- Closes the housing of a satellite receiver and compass on top of a drone's thin mast. Datum: the underside of the housing's base, on its centre line.
- The base is a round dish, 56 mm outside. Its rim is 5.5 mm above the datum and 53 mm inside, straight for 1.5 mm down from the rim.
- The receiver is 34 x 26 mm with rounded corners, and its top is 8 mm above the datum. Its aerial looks up through the lid.
- No magnetic or conducting material.
- The lid is not opened in service. Sun, wind and -10 to 45 °C; keep it light.
- 100 a year.

The aerial must see the sky and the compass must not be disturbed, which rules out metal. A mould isn't worth cutting for 100 a year, so the lid is printed in resin, which gives a thin, smooth shell, and is painted against the sun.

It continues the base's 56 mm outline and rounds over to a flat top 11 mm above the datum. The top is 1.5 mm thick, which leaves 1.5 mm of air over the receiver.

A lip 1.2 mm deep drops inside the base's rim and centres the lid. It is 52.6 mm outside in a 53 mm opening, so there is 0.2 mm all round for adhesive. The lip ends 0.3 mm above the bottom of the straight part, so the lid seats on the rim and not on the lip. Glue saves screws and bosses on a part that stays shut.

CAD program (FreeCAD, mm):

```python
"""GPS lid."""

import math

import FreeCAD as App
import Part
from FreeCAD import Vector

GPS_D = 56
GPS_H = 11
GPS_WALL = 1.5

r, rim, lip = GPS_D / 2, GPS_H / 2, GPS_D / 2 - GPS_WALL - 0.2

points = [
    (r - 8, GPS_H),
    (0, GPS_H),
    (0, GPS_H - GPS_WALL),
    (r - 8, GPS_H - GPS_WALL),
    (lip - 1.2, rim + 1.5),
    (lip - 1.2, rim - 1.2),
    (lip, rim - 1.2),
    (lip, rim),
    (r, rim),
]
profile = Part.makePolygon([Vector(x, 0, z) for x, z in points])

# Outer shoulder: radius 8.6, bulging outwards
start, end = Vector(r, 0, rim), Vector(r - 8, 0, GPS_H)
chord = end - start
sagitta = 8.6 - math.sqrt(8.6**2 - (chord.Length / 2) ** 2)
outward = Vector(chord.z, 0, -chord.x).normalize()
middle = (start + end) * 0.5 + outward * sagitta
shoulder = Part.Arc(start, middle, end).toShape()

face = Part.Face(Part.Wire(profile.Edges + [shoulder]))
lid = face.revolve(Vector(0, 0, 0), Vector(0, 0, 1), 360)

result = lid
Part.show(result)
```
